Find a way to hold an LED tape in a full circle between the two plates of a robot's deck, shining outward through a diffuser. Radii count from the deck's centre, heights from the top of the lower plate.

The tape is self-adhesive, 10 mm wide, 1.6 mm thick and 1.32 m long, and gives off up to 8 W. Its 3 mm lead arrives from inside at one point of the circle. The upper plate is 21.7 mm up. Standoffs on the inside reach out to radius 210.5 mm; others begin at 217.4 mm. The diffuser's inner face is at 222 mm.

The lower plate is 2.3 mm thick and may be cut to suit. The deck's load must not pass through this piece. The robot shakes as it drives. 800 a year.

The tape wants a smooth round wall that stays put and spreads its heat. A rolled strip of 1.21 mm aluminium does both, and needs only a laser and rolls.

Its inside radius is 211 mm, just outside the inner standoffs. With the tape on, it reaches 213.8 mm, which leaves 3.6 mm to the outer ones and 8 mm to the diffuser for the light to spread.

The strip is 21.4 mm high, 0.3 mm short of the upper plate, so the deck cannot load it.

The ends stand 3° apart, an 11 mm gap through which the lead reaches the tape. The remaining circle is 1.32 m long on the outside, the length of the tape.

Four tabs, 8 mm wide and 90° apart, drop into slots in the lower plate and set the hoop's place. They are 2 mm long and so do not show below the plate. Alone they do not hold it still: the hoop can lift by 0.3 mm, and one of its ends stands about 250 mm from the nearest tab. Beads of silicone between its foot and the lower plate, all round and at both ends, keep it round and stop it from rattling.

The part in CadQuery (millimetres):

```python
"""LED carrier."""

import math
import cadquery as cq

PLATE = 2.28
DECK_Z = 320
SPACER_L = 24
DECK_UNDER = DECK_Z - PLATE
LOWER_Z = DECK_UNDER - SPACER_L
LOWER_TOP = LOWER_Z + PLATE
DECK_ROOM, DECK_PLAY = DECK_UNDER - LOWER_TOP, 0.3  # the carrier stands this much short of the upper plate
RING_H = DECK_ROOM - DECK_PLAY
BAND_R = 211
BAND_T = 1.21
BAND_GAP = 3
BAND_TABS, BAND_TAB_W, BAND_TAB_H = (70, 160, 250, 340), 8, 2


def hoop(r, t, z0, z1, gap):
    """A rolled strip whose ends stand gap degrees apart, about +x."""
    return (
        cq.Workplane("XZ")
        .moveTo(r + t / 2, (z0 + z1) / 2)
        .rect(t, z1 - z0)
        .revolve(360 - gap, (0, 0, 0), (0, 1, 0))
        .rotate((0, 0, 0), (0, 0, 1), gap / 2)
    )


carrier = hoop(BAND_R, BAND_T, 0, RING_H, BAND_GAP)
tab = hoop(BAND_R, BAND_T, -BAND_TAB_H, 0, 360 - math.degrees(BAND_TAB_W / BAND_R))
for a in BAND_TABS:
    carrier = carrier.union(tab.rotate((0, 0, 0), (0, 0, 1), a + 180))

result = carrier
```
